This is one half of a swinging housing that carries a robot's drive wheel, motor and gears. The other half closes on it at the middle plane. One design must serve left and right.

Datum: axle centre on the middle plane; forward, up; mm.
- Axle 4, turning. Gear pin 2 x 18, fixed, 20.4 forward. Gears up to 31.8 across, within 6.2 of the plane, greased.
- Motor: can 24.4, axis 14 up, face 35.5 forward, on a plate 30 x 14.4 x 1.
- Pivot pin 3: 50 forward, 5 down, between lugs 9.3 from the plane.
- Spring hook: 16 forward, 26.5 up, on the plane, 6.2 N.
- Encoder board, 1.6 thick: 72.5 forward, underside level with the axle.
- Stops: 70 forward, 10 down; and 20.5 back, 15.4 down, with the wheel dropped 4.
- Wheel: 8 N, centred 18.5 from the plane, its near face at 11.
- 200,000 a year.

The housing is also the bearing, so it is moulded in acetal, which runs on steel without bushes. The axle's bore is 4.2 mm wide and 3.85 mm long. With the wheel overhung, the nearer bearing takes 8 x (18.5 + 8.3) / 16.6 = 13 N, or 0.8 MPa. Either half can be the nearer one, so both have the full bearing.

The half is 9 mm deep, with 2 mm walls round the gears and a 1.6 mm side plate. The gear pin's hole is blind, which traps the pin. A lip 1 mm high round the rear part of the gear chamber enters the other half. It locates the two and helps to keep the grease in. Three screws close them.

A groove takes the motor's plate. A hollow keel runs forward past the pivot to the front stop and carries the encoder board; the rear screw's ear meets the other stop. The spring's peg tapers from 3.4 to 2 mm toward the joint, so with its counterpart it forms a waist that centres the hook.

The model, in CadQuery:

```python
"""Gearbox case. x is forward, y up, and the axle's centre is at (-18, 31, 0). The joint face is z = 0; the case lies below it, and only its lip stands above."""

import cadquery as cq
from math import atan2, cos, radians, sin, tan

WALL = 2
THIN = 1.6
DRAFT = 1
PLAY = 0.2
PILOT_S = 1.75
PCB = 1.6
BLEND = WALL / 2
THIN_BLEND = THIN / 2
ROOT = 0.6
SHUT_OFF = 4  # lean of the edges at which the halves of a mould shut on each other
AXLE_Y = -18
WHEEL_R = 31
GEARBOX_HALF = 9
GEAR_FACE = 6.2
MODULE, WORM_TEETH, PINION_TEETH, FINAL_TEETH, WORM_D = 0.6, 35, 17, 51, 7
COMPOUND_Y = AXLE_Y + MODULE * (PINION_TEETH + FINAL_TEETH) / 2
MOTOR_Z = WHEEL_R + (MODULE * WORM_TEETH + WORM_D) / 2
MOTOR_Y = 17.5
PLATE_T = 1
PLATE_H = 30
PIVOT = (32, 26)
KEEL_Z = 21
KEEL_TOP = 31
KEEL_END = 63
GEARBOX_SCREWS, EAR_D = ((-38.5, 25), (7.5, 58), (43, 26)), 7.6
SPRING_PEG = (-2, 57.5)
PEG_ROOT, PEG_TAPER = 3.4, 5.5  # the gearbox's peg narrows toward the joint face, where the spring's hook sits
ENCODER_Y = 54.5
AXLE_D = 4


def polar(r, angle, about=(0, 0)):
    return about[0] + r * cos(radians(angle)), about[1] + r * sin(radians(angle))


def lean(height, angle=DRAFT):
    return height * tan(radians(angle))


def eased(sketch, radius, near):
    """Rounds the sketch's corners that lie nearest to the given points."""
    for x, y in near:
        sketch = sketch.reset().vertices(cq.selectors.NearestToPointSelector((x, y, 0))).fillet(radius)
    return sketch.reset()


def outline(corners, grow=0, least=0.6):
    """A sketch from corners (x, y) or (x, y, radius), counter-clockwise, grown outward."""
    given, points, radii = [cq.Vector(c[0], c[1], 0) for c in corners], [], []
    for k, corner in enumerate(corners):
        a, b = (given[k] - given[k - 1]).normalized(), (given[(k + 1) % len(given)] - given[k]).normalized()
        turn = atan2(a.cross(b).z, a.dot(b))
        point = given[k] + cq.Vector(a.y + b.y, -a.x - b.x, 0).normalized() * (grow / cos(turn / 2))
        points.append((point.x, point.y))
        radius = corner[2] if len(corner) > 2 else 0
        radii.append(max(radius + (grow if turn > 0 else -grow), least) if radius and grow else radius)
    sketch = cq.Sketch().polygon([*points, points[0]])
    for point, radius in zip(points, radii):
        if radius:
            sketch = eased(sketch, radius, [point])
    return sketch


def rect(x0, x1, y0, y1, r=0):
    return outline([(x0, y0, r), (x1, y0, r), (x1, y1, r), (x0, y1, r)])


def holed(sketch, d, *at):
    """Takes discs out of a sketch."""
    return sketch.reset().push(list(at)).circle(d / 2, mode="s").reset().clean()


def prism(sketch, z0, z1, draft=DRAFT):
    """Extrusion from z0 up to z1 whose sides lean in by the draft."""
    return cq.Workplane("XY", origin=(0, 0, z0)).placeSketch(sketch).extrude(z1 - z0, taper=draft)


def boss(d, at, z0, z1, draft=DRAFT):
    """Round boss from z0 to z1 that narrows by the draft."""
    height = abs(z1 - z0)
    cone = cq.Solid.makeCone(d / 2, d / 2 - lean(height, draft), height, cq.Vector(*at, z0), cq.Vector(0, 0, z1 - z0))
    return cq.Workplane(obj=cone)


def cored(point, d, mouth, end, seat=3):
    """Screw or pin hole with a lead-in at the mouth, and draft as far as the straight seat at its end."""
    way, taper = 1 if end > mouth else -1, abs(end - mouth) - seat
    r = d / 2 + (lean(taper, 0.6) if taper > 1 else 0)
    drafted = [(d / 2, end - way * seat)] if taper > 1 else []
    profile = [(0, mouth), (r + 0.35, mouth), (r, mouth + way * 0.5), *drafted, (d / 2, end), (0, end)]
    return cq.Workplane("XZ").polyline(profile).close().revolve(360, (0, 0, 0), (0, 1, 0)).translate((*point, 0))


GEAR_ROOM = [(AXLE_Y - 18.7, WHEEL_R - 18.7, 18.4), (AXLE_Y + 2.3, WHEEL_R - 18.7, 18), (MOTOR_Y + 2, KEEL_Z - 0.4, 1), (MOTOR_Y + 2, 62, 2.6),
             (3.5, 62, 4), (3.5, 52, 1), (AXLE_Y - 18.7, 52, 18.4)]
ENCODER_TAB, SIDE_PLATE = (ENCODER_Y - 1.5, ENCODER_Y + 3.5), GEARBOX_HALF - THIN


def gearbox_rooms():
    """Gear chamber, hollows of the keel, opening for the motor's can and groove for its plate."""
    # gear chamber, which widens between the jaws that hold the motor's plate
    jaw = MOTOR_Y - PLATE_T - 1.9
    gears = outline(GEAR_ROOM, -WALL).push([(jaw + 5, 40)]).rect(10, 60, mode="s")
    gears = eased(holed(gears, EAR_D, GEARBOX_SCREWS[1]), BLEND, [(jaw, 21.5), (jaw, 60), (10.73, 60), (5.5, 54.77)])
    z0, z1 = MOTOR_Z - 12.5, MOTOR_Z + 12.5
    motor = outline([(jaw - 2.1, z0), (MOTOR_Y, z0, BLEND), (MOTOR_Y, z1, BLEND), (jaw - 2.1, z1)])

    # hollows of the keel, before, between and behind its two ears
    low, high, ear, screw = KEEL_Z + THIN, KEEL_TOP - THIN, EAR_D + 0.6, GEARBOX_SCREWS[2]
    reach = 2.29  # from an ear's centre to where it meets the hollow's sides
    step = MOTOR_Y + 3 - BLEND * tan(radians(67.5))
    front = outline([(step + high - low, low), (PIVOT[0], low), (PIVOT[0], high), (step, high, BLEND)])
    front = eased(holed(front, ear, PIVOT), BLEND, [(PIVOT[0] - reach, low), (PIVOT[0] - reach, high)])
    nose = outline([(MOTOR_Y - 1.5, low, BLEND), (26, low), (26, KEEL_TOP - 2.6), (MOTOR_Y - 1.5, KEEL_TOP - 2.6, BLEND)])
    middle = holed(rect(PIVOT[0], screw[0], low, high), ear, PIVOT, screw)
    middle = eased(middle, BLEND, [(x, y) for x in (PIVOT[0] + reach, screw[0] - reach) for y in (low, high)])
    rear = holed(rect(screw[0], 56, low, high), ear, screw)
    rear = eased(rear, BLEND, [(screw[0] + reach, low), (screw[0] + reach, high)])
    encoder = rect(ENCODER_Y - 4, KEEL_END - THIN, low, KEEL_TOP + 2, BLEND)

    rooms = [
        prism(gears, 0, SIDE_PLATE).union(prism(motor, 0, SIDE_PLATE)),
        prism(front, 0, SIDE_PLATE).union(prism(nose, 0, SIDE_PLATE)),
        prism(middle, 0, SIDE_PLATE),
        prism(rear, 0, SIDE_PLATE).union(prism(encoder, 0, SIDE_PLATE)),
    ]
    rooms = [room.faces(">Z").edges().fillet(THIN_BLEND) for room in rooms]

    rooms.append(boss(3.5, PIVOT, 0, GEARBOX_HALF - 3.5))
    g = lean(GEARBOX_HALF, SHUT_OFF)
    can = rect(MOTOR_Y - 0.3 - g, MOTOR_Y + 2.2 + g, MOTOR_Z - 11.8 - g, MOTOR_Z + 11.8 + g)
    rooms.append(prism(can, 0, GEARBOX_HALF, SHUT_OFF))
    g = lean(SIDE_PLATE, 0.6)
    plate = rect(MOTOR_Y - PLATE_T - 0.1 - g, MOTOR_Y + 0.1 + g, MOTOR_Z - PLATE_H / 2 - 0.05 - g, MOTOR_Z + PLATE_H / 2 + 0.05 + g)
    rooms.append(prism(plate, 0, SIDE_PLATE, 0.6))
    return rooms


def gearbox_half():
    """What both halves share. x is forward, y up; it lies from the joint face at z = 0 to its side plate."""
    w, axle, pin = GEARBOX_HALF, (AXLE_Y, WHEEL_R), (COMPOUND_Y, WHEEL_R)
    tail = GEARBOX_SCREWS[0]
    plan = outline(GEAR_ROOM).push([tail]).circle(EAR_D / 2).reset().clean()
    plan = eased(plan, THIN_BLEND, [polar(EAR_D / 2, angle, tail) for angle in (60, -25)])
    keel = outline([(15, KEEL_Z), (KEEL_END, KEEL_Z, 1), (KEEL_END, KEEL_TOP, 1), (MOTOR_Y + 2, KEEL_TOP, THIN_BLEND), (MOTOR_Y + 2, 40), (15, 40)])

    # ears of the side plate that carry the spring's peg and the encoder board
    spring_ear = (
        prism(rect(SPRING_PEG[0] - 3, 5.5, 50.5, SPRING_PEG[1] + 3, 1.2), SIDE_PLATE, w, 0)
        .union(boss(PEG_ROOT, SPRING_PEG, SIDE_PLATE, 0, PEG_TAPER))
        .edges(cq.selectors.NearestToPointSelector((*SPRING_PEG, SIDE_PLATE)))
        .fillet(ROOT)
    )
    encoder_ear = prism(rect(ENCODER_Y - 5, KEEL_END - 1.2, KEEL_TOP - 1, KEEL_TOP + 3.6), SIDE_PLATE, w, 0)

    half = prism(plan, 0, w).union(prism(keel, 0, w)).union(spring_ear).union(encoder_ear)
    for room in gearbox_rooms():
        half = half.cut(room)
    half = half.cut(prism(rect(*ENCODER_TAB, KEEL_TOP, KEEL_TOP + PCB + PLAY), SIDE_PLATE, w, 0))
    for d, at in ((7.6, axle), (5, pin)):  # bearings
        half = half.union(boss(d, at, SIDE_PLATE, GEAR_FACE + 0.15)).union(boss(d, at, w, w + 1.2))
    return (
        half.cut(cored(axle, AXLE_D + PLAY, GEAR_FACE + 0.15, w + 1.2))
        .cut(cored(pin, 2.1, GEAR_FACE + 0.15, w + 0.15))
        .cut(cored(PIVOT, 3 + PLAY, w, w - 3.5))
    )


def gearbox_lap(grow):
    """The lap in the joint round the gears, which locates the halves and keeps the grease in."""
    return (
        prism(outline(GEAR_ROOM, -1.05 + grow), 0, 1, 0)
        .cut(prism(outline(GEAR_ROOM, -WALL - grow), 0, 1, 0))
        .intersect(prism(rect(-60, 1 + grow, 0, 53), 0, 1, 0))
    )


case = gearbox_half().mirror("XY").union(gearbox_lap(0))
for screw in GEARBOX_SCREWS:
    case = case.cut(cored(screw, PILOT_S, 0, 1.5 - GEARBOX_HALF))

result = case
```
